This piece hangs one arm gearbox of a delta robot under its ceiling plate. Datum: the gearbox's axis, with x outward from the robot's centre, y up, and z from the arm toward the motor.

- Ceiling plate: underside at y = 62. Along z = 9 it has M6 threads at x = −90 and −64, a hole for an M6 screw from above at x = 0, and 6.02 mm dowel holes at x = 45 and −77.
- Gearbox: 86 mm pilot, 110 mm flange seated at z = 18, M3 screws every 15° on a 100 mm circle.
- Stop plate: lies against z = 0; its M6 screws come at (−77, 44), (−77, 6) and (−42, 51).

The gearbox reacts with 248 N m, either way. A hose conduit rubs past the inner end on the motor's side. Stay outside x = −120. Dry food hall; 300 a year.

Gearbox seat and stop plate lie 18 mm apart, so the piece is an 18 mm plate of 6061, milled on both faces and drilled from its edges, then anodised.

Round the 86 mm bore I leave a rim of 62 − 43 = 19 mm, which takes the M3 threads. I use 23 of the 24 places: at the top, the M6 thread for the screw from above would run into the last one.

Two more M6 screws come up from the lower edge. Deep counterbores put their heads 30 mm under the ceiling plate, so M6 × 40 screws do. If the torque tips the bracket about its heel at x = −102, the screw at x = 0 takes most: 248,000 × 102/(12² + 38² + 102²) = 2.1 kN. Two reamed 6 mm holes, 122 mm apart, locate the piece.

The heel's edge on the motor's side is rounded to 5 mm for the conduit.

CAD program (CadQuery, mm):

```python
"""Bracket."""

import math
import cadquery as cq

SHOULDER_DROP = 80


def polar(radius, angle):
    return radius * math.cos(math.radians(angle)), radius * math.sin(math.radians(angle))


def circle_of(radius, count, start=0):
    return [polar(radius, start + 360 * k / count) for k in range(count)]


PITCH = {3: 0.5, 4: 0.7, 5: 0.8, 6: 1, 8: 1.25}
CLEARANCE = {3: 3.4, 4: 4.5, 5: 5.5, 6: 6.6, 8: 9}
COUNTERBORE = {3: 6, 4: 8, 5: 9.5, 6: 11.1}
LEAD = 0.5  # lead-in chamfer
DOWEL = (6, 16)
PLATE_T = 18
BRACKET_T = 18
BRACKET_R = SHOULDER_DROP - PLATE_T
BRACKET_HEEL, BRACKET_TOE, HEEL_ROUND = (-102, -7), 55, 5  # the conduit slides over the heel
BRACKET_BOLTS, BRACKET_GRIP = (-90, -64), 30
BRACKET_DOWELS = (45, -77)  # a round and a diamond pin
STOP_SCREWS = [(-77, 44), (-77, 6), (-42, 51)]
GEARBOX_PILOT = 86
GEARBOX_SCREWS = [p for k, p in enumerate(circle_of(50, 24, 90)) if k]  # the top place is the bracket's own screw's
FINE_PITCH = 1  # for sizes that PITCH leaves out


def turned(points):
    return cq.Workplane("XZ").polyline(points).close().revolve(360, (0, 0), (0, 1))


def thread_depth(size, engaged):
    return math.ceil(2 * (engaged + 1.5 * PITCH.get(size, FINE_PITCH))) / 2


def tapped(size, engaged):
    """A blind tapped hole, down from z = 0, for a screw that enters so far."""
    thread, pitch = thread_depth(size, engaged), PITCH.get(size, FINE_PITCH)
    core, floor = (size - pitch) / 2, thread + 2 * pitch
    return turned([(0, -floor), (core, -floor), (core, -thread), (size / 2, -thread), (size / 2, 0), (0, 0)])


def reamed(size, depth):
    """A blind dowel hole with its lead-in."""
    core = size / 2 - 0.1
    return turned([(0, -depth - 1.5), (core, -depth - 1.5), (core, -depth - 0.5), (size / 2, -depth - 0.5), (size / 2, -0.3), (size / 2 + 0.3, 0), (0, 0)])


def seat(size, depth):
    """A flat-bottomed bore with its lead-in."""
    return turned([(0, -depth), (size / 2, -depth), (size / 2, -LEAD), (size / 2 + LEAD, 0), (0, 0)])


def counterbored(size, sink, depth):
    wide, hole = COUNTERBORE[size] / 2, CLEARANCE[size] / 2
    return turned([(0, -depth), (hole, -depth), (hole, -sink), (wide, -sink), (wide, 0), (0, 0)])


def above(z, points=((0, 0),)):
    return [cq.Location((x, y, z)) for x, y in points]


def below(z, points=((0, 0),)):
    return [cq.Location((x, y, z), (180, 0, 0)) for x, y in points]


def bore_at(body, places, hole):
    """Takes a hole out of the body, at each place."""
    tools = cq.Workplane("XY").pushPoints(places).eachpoint(lambda place: hole.val().moved(place), True)
    return body.cut(tools)


def tangent(point, centre, radius, side):
    """Where a line from the point touches the circle."""
    dx, dy = point[0] - centre[0], point[1] - centre[1]
    x, y = polar(radius, math.degrees(math.atan2(dy, dx) + side * math.acos(radius / math.hypot(dx, dy))))
    return centre[0] + x, centre[1] + y


def bracket_edge(positions, y=BRACKET_R, way=1):
    return [cq.Location((x, y, BRACKET_T / 2), (-90 * way, 0, 0)) for x in positions]


toe = (BRACKET_TOE, BRACKET_R)
front, under = tangent(toe, (0, 0), BRACKET_R, -1), tangent(BRACKET_HEEL, (0, 0), BRACKET_R, 1)
bracket = (
    cq.Workplane("XY")
    .moveTo(*front)
    .lineTo(*toe)
    .lineTo(BRACKET_HEEL[0], BRACKET_R)
    .lineTo(*BRACKET_HEEL)
    .lineTo(*under)
    .threePointArc(polar(BRACKET_R, -45), front)
    .close()
    .extrude(BRACKET_T)
    .faces(">Z")
    .edges("<X")
    .fillet(HEEL_ROUND)
)
bracket = bore_at(bracket, above(BRACKET_T), seat(GEARBOX_PILOT, BRACKET_T))
bracket = bore_at(bracket, above(BRACKET_T, GEARBOX_SCREWS), tapped(3, 5.5))
bracket = bore_at(bracket, below(0, STOP_SCREWS), tapped(6, 10))
bracket = bore_at(bracket, bracket_edge([0]), tapped(6, 9))
bracket = bore_at(bracket, bracket_edge(BRACKET_DOWELS), reamed(DOWEL[0], DOWEL[1] / 2))
bracket = bore_at(bracket, bracket_edge(BRACKET_BOLTS, -BRACKET_R, -1), counterbored(6, 2 * BRACKET_R - BRACKET_GRIP, 2 * BRACKET_R))

result = bracket
```
